A brake's electromagnet needs a carrier for 1,280 turns of 0.25 mm enamelled wire on 24 V. It goes into a ring-shaped groove in a steel body, 29 to 45 mm in diameter and 17 mm deep from the pole face. An armature closes onto that face, so nothing may stand above it. Both wire ends leave through the groove's floor, which is 4 mm thick and has one 5 mm hole at 19.8 mm radius; they must not touch its edge on the winding's side. The winding reaches 140 °C, thin resin fills the remaining gaps, and 10,000 are built a year.

The groove is narrow, so every wall takes room from copper. PPS-GF40 flows into 0.8 mm walls and stands 140 °C. Two slides form the winding space, and cores meet in the middle of the bore.

The outside is 44.7 mm; the bore is 29.3 mm at its ends and, for draft, 29.1 mm in the middle. That leaves 0.06 to 0.15 mm a side for resin. The bobbin is 16.5 mm long: seated on the groove's floor, it stays 0.5 mm below the pole face. The barrel is 30.9 mm across. Between it and the rim lie about 102 mm² for the winding, of which 1,280 turns fill 63 mm² with bare copper. The cheeks have 0.6 degrees of draft for the slides.

A hollow nose on the rear cheek, 4.6 mm across and 2.5 mm long, enters the hole in the floor. Both leads pass its 3 mm bore, clear of that edge, and it also sets the bobbin's angle.

The part in FreeCAD (millimetres):

```python
"""Brake bobbin. Its front end lies on z = 0, 0.5 mm below the pole face, and z runs toward the groove's floor."""

import math
import FreeCAD as App
import Part
from FreeCAD import Vector

INNER_POLE_D, OUTER_POLE_D, WINDOW_DEPTH = 29, 45, 17
BOBBIN_T, BOBBIN_PLAY, BOBBIN_Z, BOBBIN_DRAFT = 0.8, 0.3, 0.5, 0.6
NOSE_R = 19.8
NOSE_D = 4.6
NOSE_L = 2.5


def drafted(height, angle):
    return height * math.tan(math.radians(angle))


def half_section(*points):
    """The face that a round piece is revolved from, through (diameter, z) points."""
    corners = [Vector(d / 2, 0, z) for d, z in points]
    return Part.Face(Part.makePolygon(corners + corners[:1]))


BOBBIN_D, BOBBIN_BORE, BOBBIN_L = OUTER_POLE_D - BOBBIN_PLAY, INNER_POLE_D + BOBBIN_PLAY, WINDOW_DEPTH - BOBBIN_Z

barrel = BOBBIN_BORE + 2 * BOBBIN_T
root = BOBBIN_T + drafted((BOBBIN_D - barrel) / 2, BOBBIN_DRAFT)
waist = BOBBIN_BORE - 2 * drafted(BOBBIN_L / 2, BOBBIN_DRAFT)

bobbin = half_section(
    (BOBBIN_BORE, 0),
    (BOBBIN_D, 0),
    (BOBBIN_D, BOBBIN_T),
    (barrel, root),
    (barrel, BOBBIN_L - root),
    (BOBBIN_D, BOBBIN_L - BOBBIN_T),
    (BOBBIN_D, BOBBIN_L),
    (BOBBIN_BORE, BOBBIN_L),
    (waist, BOBBIN_L / 2),
).revolve(Vector(0, 0, 0), Vector(0, 0, -1), 360)

nose = Part.makeCylinder(NOSE_D / 2, NOSE_L, Vector(NOSE_R, 0, BOBBIN_L))
nose_hole = Part.makeCylinder(NOSE_D / 2 - BOBBIN_T, 2 * NOSE_L, Vector(NOSE_R, 0, BOBBIN_L - NOSE_L))
bobbin = bobbin.fuse(nose).removeSplitter().cut(nose_hole)

result = bobbin.removeSplitter()
Part.show(result)
```
